At each hip of a walking rover, a servo in the thigh lifts the leg. This piece ties the servo's horn to the hip core, so it carries the whole lifting torque: 4.9 N·m at peak, reversing.

Datum: the lift axis, with x pointing out along the leg. The horn is 20 across, with four M3 threads on a 14 circle, two of them on the x axis, and a screw head up to 6 mm at its centre. The core's flat face lies in the same plane as the horn's and covers x = −28.5 to −17, ±19.5 high. The core is nylon, and from x = −22.5 outward it is at least 11 mm deep behind that face.

Keep in front of x = −29, as the hip swings close to the body, and within ±19 in height. Dusty room. Eighteen a year.

Horn and core share a plane, so a flat plate joins them: 5052 aluminium, 1.9 thick, laser-cut, tumbled and anodised black.

The torque is the problem. Screws in nylon would work loose as it reverses, so two 3 mm spring pins carry it, at x = −20.5 and ±12. Over 24 mm each takes 4.9 / 0.024 = 204 N, which presses on the plate with 204 / (3 × 1.9) = 36 MPa. Two screws at x = −22.5, ±7 only hold the plate down. The pin holes are drilled, since a laser's edge is too rough for a press fit.

The plate is 32 high, which leaves 2.5 of metal outside each pin. It runs from −28.5 to 14 with 8 mm corners at the front. A 6 mm hole keeps the horn's centre screw within reach.

CAD program (build123d, mm):

```python
"""Horn cheek."""

import math
from build123d import *

SHEET = 1.9                       # aluminium plates
M3_CLOSE = 3.2
HORN_PCD = 14
HIP_L = 36
CORE_BACK = 7.5
CHEEK_SCREWS = [(13.5, -7), (13.5, 7)]
CHEEK_PINS = [(15.5, -12), (15.5, 12)]
CHEEK_PIN_D = 3
CHEEK_H = 32
CHEEK_NOSE = 14
CHEEK_R = 8
ADD, CUT = Mode.ADD, Mode.SUBTRACT
ON = (Align.CENTER, Align.CENTER, Align.MIN)


def polar(r, angle):
    return (r * math.cos(math.radians(angle)), r * math.sin(math.radians(angle)))


def shifted(spots, along):
    return [(x + along, y) for x, y in spots]


HORN_HOLES = [polar(HORN_PCD / 2, 90 * k) for k in range(4)]


def boss(d, z0, z1, at=((0, 0),), plane=Plane.XY, mode=ADD):
    with Locations(*[plane.location * Pos(x, y, min(z0, z1)) for x, y in at]):
        Cylinder(d / 2, abs(z1 - z0), align=ON, mode=mode)


def hole(d, z0, z1, at=((0, 0),), plane=Plane.XY):
    boss(d, z0, z1, at, plane, CUT)


def cheek_blank():
    """About the lift axis, reaching back to the hip core."""
    with BuildSketch() as outline:
        with Locations((CHEEK_NOSE, 0)):
            Rectangle(HIP_L + CHEEK_NOSE - CORE_BACK, CHEEK_H, align=(Align.MAX, Align.CENTER))
        fillet(outline.vertices().group_by(Axis.X)[-1], CHEEK_R)
        fillet(outline.vertices().group_by(Axis.X)[0], 2)
    extrude(outline.sketch, SHEET)
    hole(M3_CLOSE, 0, SHEET, shifted(CHEEK_SCREWS, -HIP_L))


with BuildPart() as cheek:
    cheek_blank()
    hole(M3_CLOSE, 0, SHEET, HORN_HOLES)
    hole(CHEEK_PIN_D, 0, SHEET, shifted(CHEEK_PINS, -HIP_L))
    hole(6, 0, SHEET)

result = cheek.part
```
